A quadcopter lands on its four arm tips and hits things with them. We want a guard for each, 2,000 a year, that a pilot can replace by hand.

Datum: motor axis, x outward along the arm, z up from the ground, in mm. The arm's flat end lies between z = 6 and 11.5, with 0.5 chamfers. Its outline on each side runs through (12, 8.5), (8, 11.7) and (0, 9.7), with corner radii 3, 4 and 10. A 7 hole goes through it on the axis, and its upper 3 must stay free for the motor's shaft end.

The motor's 28 base seats on top of the arm. Four M3 screws on a 19 circle, at 45° to x, come from below, and their heads (5.7) must seat on the arm itself.

The craft weighs 1.7 kg ready to fly, and may come down on one guard. Grit and wet grass are normal.

It must stay on without screws, so it snaps on from below. A 7.2 mm peg, 2.5 mm high, presses into the 7 mm hole and leaves the upper 3 mm free. A rim round the arm's front hooks over the upper chamfer.

TPU stretches for both grips and takes knocks. At 2,000 a year I mould it in a plain two-plate tool, with no slides. TPU clings to steel, and upright walls would hold the guard in the tool. So the outer walls taper in by 1° toward the ground, which is 0.23 mm over the full 13.2 mm, and the screw holes widen by 1° a side, from 6.2 mm at the arm to 6.4 mm at the ground. The peg's bore widens alike, from 4 mm at its top to 4.3 mm; the peg's outside and the pocket stay straight, for their grip.

The rim stops 0.2 mm below the arm's top, so the motor seats on the arm and not on plastic. Only outside a 29 mm circle does the nose rise, by 1.7 mm above the arm. Ahead of the tip lie about 5.5 mm of TPU.

Below the arm is a 6 mm sole, which makes the guard a foot. Ramps lift its edges off the ground on all sides. Two 6.2 mm holes, and two notches of the same radius in the rear edge, pass the motor screws' heads, so no screw clamps the soft material.

Behind x = 2 the rim is left out, and only the sole runs on under the arm.

CAD program (CadQuery, mm):

```python
"""Arm guard. It is pushed on from below: its peg enters the motor relief, and its rim snaps over the arm's upper chamfer."""

import cadquery as cq

M3_HEAD_ROOM = 6.2
GRIP = 0.1
LEAD_IN = 0.4
FOOT_H = 3
BOTTOM_T = 3
ARM_T = 5.5
Z_BOTTOM = FOOT_H
Z_ARM = Z_BOTTOM + BOTTOM_T
Z_MIDDLE = Z_ARM + ARM_T
EDGE_CHAMFER = 0.5
MOTOR_BASE, MOTOR_CIRCLE, MOTOR_RELIEF = 28, 19, 7  # motor of the 28 mm class: four M3 on a 19 mm circle
MOTOR_PAD = [(8.5, 0, 1.6), (12, 3.5, 1.5), (12, 8.5, 3), (8, 11.7, 4), (0, 9.7, 10), (-9, 11.7, 4), (-16, 6.2, 12), (-30, 5.5, 60)]
GUARD_WING_X, GUARD_SINK, GUARD_NOSE_H = 2, 0.2, 1.7  # its rim ends below the motor's seat
GUARD_OUTLINE = [(17.6, 2.8, 2), (14.2, 6.6, 8), (13, 9.8, 3), (8.3, 13.1, 4.5), (GUARD_WING_X, 11.6, 0.5), (GUARD_WING_X, 9.8, 0), (-1.5, 9.8, 8), (-5.4, 10.7, 0.4)]
GUARD_DISH, GUARD_DISH_RUN = MOTOR_BASE / 2 + 0.5, 1.2  # the nose rises only outside the motor's base
GUARD_CROWN = (3, 8)  # half width of the nose's top, and of its foot
GUARD_RAMPS = [(0, 14, 4, 5), (40, 13.6, 3, 6), (90, 10.9, 2.5, 5), (180, -4.5, 10, 4.6)]  # under it: direction, foot, run, rise
PEG_H, PEG_BORE = 2.5, 4  # in the motor relief, whose upper 3 mm stay free for the shaft's end
DRAFT = 0.0175  # tangent of 1°, a side: outer walls, screw holes and bore leave the tool toward the arm


def rounded(points):
    """The closed outline through the points, each corner rounded by its radius."""
    corners = [cq.Vector(x, y, 0) for x, y, _ in points]
    face = cq.Face.makeFromWires(cq.Wire.makePolygon(corners, close=True))
    for corner, (_, _, radius) in zip(corners, points):
        if radius:
            vertex = min(face.Vertices(), key=lambda v: (v.Center() - corner).Length)
            face = face.fillet2D(radius, [vertex])
    return face.outerWire()


def mirrored(points):
    return [(p[0], -p[1], *p[2:]) for p in points]


def both_sides(half):
    return half + mirrored([p for p in reversed(half) if p[1]])


tip_x, rim, top, (crest, foot) = GUARD_OUTLINE[0][0], Z_MIDDLE - GUARD_SINK, Z_MIDDLE + GUARD_NOSE_H, GUARD_CROWN
pad = rounded(both_sides(MOTOR_PAD[2:-1] + [(*MOTOR_PAD[-1][:2], 0)])).offset2D(-GRIP)[0]
outline = rounded(both_sides(GUARD_OUTLINE))
outline_at_ground = outline.offset2D(-DRAFT * top, "intersection")[0]

part = cq.Workplane(obj=cq.Solid.makeLoft([outline_at_ground, outline.translate(cq.Vector(0, 0, top))], True))
part = part.cut(
    cq.Workplane(obj=cq.Solid.makeCone(GUARD_DISH, GUARD_DISH + GUARD_DISH_RUN, top - rim, pnt=cq.Vector(0, 0, rim)))
)
for side in (1, -1):
    shoulder = (
        cq.Workplane("YZ")
        .polyline([(side * crest, top), (side * foot, rim), (side * tip_x, rim), (side * tip_x, top)])
        .close()
        .extrude(tip_x, both=True)
    )
    part = part.cut(shoulder)

pocket = (
    cq.Workplane(obj=pad.translate(cq.Vector(0, 0, Z_ARM)))
    .toPending()
    .extrude(ARM_T)
    .faces(">Z")
    .edges()
    .chamfer(EDGE_CHAMFER)
)
part = part.cut(pocket)
part = part.cut(
    cq.Workplane("XY")
    .box(tip_x, 2 * tip_x, ARM_T, centered=(False, True, False))
    .translate((GUARD_WING_X - tip_x, 0, Z_ARM))
)

for angle, start, run, rise in GUARD_RAMPS:
    ramp = (
        cq.Workplane("XZ")
        .polyline([(start, 0), (start + run, rise), (start + run, 0)])
        .close()
        .extrude(tip_x, both=True)
    )
    for turn in {angle % 360, -angle % 360}:
        part = part.cut(ramp.rotate((0, 0, 0), (0, 0, 1), turn))

peg = (
    cq.Workplane("XY", origin=(0, 0, Z_ARM))
    .circle(MOTOR_RELIEF / 2 + GRIP)
    .extrude(PEG_H)
    .faces(">Z")
    .edges()
    .chamfer(LEAD_IN)
)
part = part.union(peg)
part = part.cut(
    cq.Workplane(obj=cq.Solid.makeCone(PEG_BORE / 2 + DRAFT * (Z_ARM + PEG_H), PEG_BORE / 2, Z_ARM + PEG_H))
)

# the heads of the motor's screws pass, and seat on the arm
screw_hole = cq.Solid.makeCone(M3_HEAD_ROOM / 2 + DRAFT * Z_ARM, M3_HEAD_ROOM / 2, Z_ARM)
part = part.cut(
    cq.Workplane("XY").polarArray(MOTOR_CIRCLE / 2, 45, 360, 4).eachpoint(lambda loc: screw_hole.moved(loc))
)

result = part
```
